The side cover of a welding robot's forearm hides two toothed belts. This part keeps grinding dust and spatter out of the joint.

- Joint outline: a closed line wrapped round eight circles, given as x, y and radius in mm; a minus marks a hollow: (287, −7, 10), (312, −5, 12), (378, −45, −57), (575, −110, −78), (660, 0, 60), (630, 141, −80), (385, −47, 151), (301, 80, 24).
- Forearm rim: 6.1 mm wide inward from that line. Cover rim: 5 mm.
- Three posts stop the cover with 1.0 mm between the rims.
- The cover is held at the posts only, so the seal must ask for little force.
- It has to stay in place when the cover is taken off for belt service.
- 400 a year.

Three posts can't press hard on a rim this long, so the seal has to be soft: closed-cell foam, 1.5 mm thick. The 1.0 mm gap squeezes it by a third, which takes up the unevenness of the rims without bowing the cover.

The band follows the joint line. Its outer edge lies 0.3 mm inside, so nothing shows or peels at the surface. Its inner edge lies 5 mm inside, where the cover's rim ends. That makes it 4.7 mm wide, and the forearm's wider rim backs it everywhere.

The foam is bought self-adhesive and is stuck to the forearm, so it stays there when the cover comes off. It is cut by laser in one piece: no joints to leak, and no cutting die to pay for at 400 a year.

The model, in FreeCAD:

```python
"""Forearm gasket."""

import math

import FreeCAD as App
import Part
from FreeCAD import Vector


def polar(r, angle, about=(0, 0)):
    return about[0] + r * math.cos(math.radians(angle)), about[1] + r * math.sin(math.radians(angle))


FOREARM_LENGTH = 660
# An outline wrapped counter-clockwise round circles (x, y, r); a negative r is a hollow.
FOREARM = [(287, -7, 10), (312, -5, 12), (378, -45, -57), (575, -110, -78), (FOREARM_LENGTH, 0, 60), (630, 141, -80), (385, -47, 151), (301, 80, 24)]
FOREARM_COVER_WALL = 5
GASKET_SHEET = 1.5


def arcs(shape, inset=0):
    """The turns of an outline that is moved inward by inset, each as (start, middle, end)."""
    outward = []
    for (x0, y0, r0), (x1, y1, r1) in zip(shape, [*shape[1:], shape[0]]):
        lean = (r0 - r1) / math.hypot(x1 - x0, y1 - y0)
        outward.append(math.degrees(math.atan2(y1 - y0, x1 - x0) - math.acos(lean)))
    turns = []
    for (x, y, r), before, after in zip(shape, [outward[-1], *outward], outward):
        radius, sweep = r - inset, (after - before) % math.copysign(360, r)
        turns.append([Vector(*polar(radius, before + sweep * part, (x, y)), 0) for part in (0, 0.5, 1)])
    return turns


def outline(shape, inset=0):
    """The face of an outline on the XY plane."""
    turns, edges = arcs(shape, inset), []
    for (start, middle, end), following in zip(turns, [*turns[1:], turns[0]]):
        edges.append(Part.Arc(start, middle, end).toShape())
        edges.append(Part.LineSegment(end, following[0]).toShape())
    return Part.Face(Part.Wire(edges))


sheet = outline(FOREARM, inset=0.3).extrude(Vector(0, 0, GASKET_SHEET))
opening = outline(FOREARM, inset=FOREARM_COVER_WALL).extrude(Vector(0, 0, GASKET_SHEET))

result = sheet.cut(opening)
Part.show(result)
```
